If a robot's controller fails, something solid must end the shoulder's swing. This piece stands still on the reducer's flange and meets buffers in the turning arm. Heights are from the flange's front face, radii from the joint's axis.

- Flange: from the reducer's body at radius 57.5 out to 73.5. A radial slot at 0°, 10 wide and 3.3 deep, with a 0.5 chamfer along its mouth, is free for use, as are two M5 screw places at ±15° on radius 66.
- The arm's hub turns above, from height 6.5, inside a shroud of radius 75.
- Its groove is 8 wide on radius 70.5, with its floor at 16.5; the buffers lie in its ends, from height 7.5 to the floor.
- Blow: up to 12 kN along the groove, either way.
- It must outlast the buffers.
- Dry; 1,000 a year.

A blow of 12 kN on so small a piece calls for strong steel: 42CrMo4, milled from the solid.

The screws should not take the blow in shear, so a key does. It is 9.9 wide and 3 high, and fills the flange's slot. Over about 15.3 × 2.5 mm of contact it bears 12,000 / 38 = 314 MPa. Two countersunk M5 screws only hold the block down, and their flush heads stay clear of the hub.

The plate is 6 mm thick, which leaves 0.5 mm under the hub. It fills the flange's rim from radius 58.2 to 74, so it clears the body by 0.7 mm and the shroud by 1 mm.

The tongue is 7 wide, to run free in the groove, and about 19 long with round ends. It rises 10 mm from the plate and stops 0.5 mm short of the groove's floor. With the blow near 5.8 mm up, its root sees about 200 MPa.

CAD program (CadQuery, mm):

```python
"""Large stop block. Its tongue runs in the groove of the upper arm's hub. A key takes the blow into the reducer's flange, and two of the flange's screws hold it down.
Z = 0 is the flange's rear face; its front face, from which the brief counts heights, is at Z = 11."""

import math
import cadquery as cq

CLEAR = {2.5: 2.7, 3: 3.4, 4: 4.5, 5: 5.5, 6: 6.6, 8: 9, 10: 12}
SUNK = 2.24  # a countersunk head's diameter, in thread diameters
flange, thick, pcd, m, body, out_z = 147, 11, 132, 5, 115, 25
stop_t, stop_r, stop_groove, stop_arc, stop_key = 6, 70.5, 8, 5, 10
REDUCER_SCREWS = 12
SEAL_ROOM = 7.5
STOP_TONGUE, STOP_PLAY, STOP_KEY_H, STOP_KEY_PLAY = 10, 0.5, 3, 0.1  # how deep a stop block's groove is, how free its tongue runs there, how high its key is, and how free


def polar(r, angle):
    return r * math.cos(math.radians(angle)), r * math.sin(math.radians(angle))


def bow(z, r, first, last, width):
    """A slot at height z that runs on radius r from the angle first to last."""
    inner, outer, middle = r - width / 2, r + width / 2, (first + last) / 2
    return (
        cq.Workplane("XY", origin=(0, 0, z))
        .moveTo(*polar(inner, first))
        .threePointArc(polar(inner, middle), polar(inner, last))
        .tangentArcPoint(polar(outer, last), relative=False)
        .threePointArc(polar(outer, middle), polar(outer, first))
        .tangentArcPoint(polar(inner, first), relative=False)
        .close()
    )


HALF_STEP = 180 / REDUCER_SCREWS

# Radius and width of a stop block's plate, which fills the rim of the reducer's flange.
inner, outer = body / 2 + 0.7, stop_r + stop_groove / 2 - STOP_PLAY
plate_r, plate_width = (inner + outer) / 2, outer - inner

stop_screws = [polar(pcd / 2, HALF_STEP), polar(pcd / 2, -HALF_STEP)]
tongue_top = out_z - SEAL_ROOM + STOP_TONGUE - STOP_PLAY
top = thick + stop_t

plate = bow(top, plate_r, -HALF_STEP - 1, HALF_STEP + 1, plate_width).extrude(-stop_t)
tongue = bow(top, stop_r, -stop_arc, stop_arc, stop_groove - 2 * STOP_PLAY).extrude(tongue_top - top)
key = (
    bow(thick, plate_r, -HALF_STEP - 1, HALF_STEP + 1, plate_width)
    .extrude(-STOP_KEY_H)
    .intersect(cq.Workplane("XY").box(2 * flange, stop_key - STOP_KEY_PLAY, 4 * thick))
)

result = (
    plate.union(tongue)
    .union(key)
    .pushPoints(stop_screws)
    .cskHole(CLEAR[m], SUNK * m, 90)
)
```
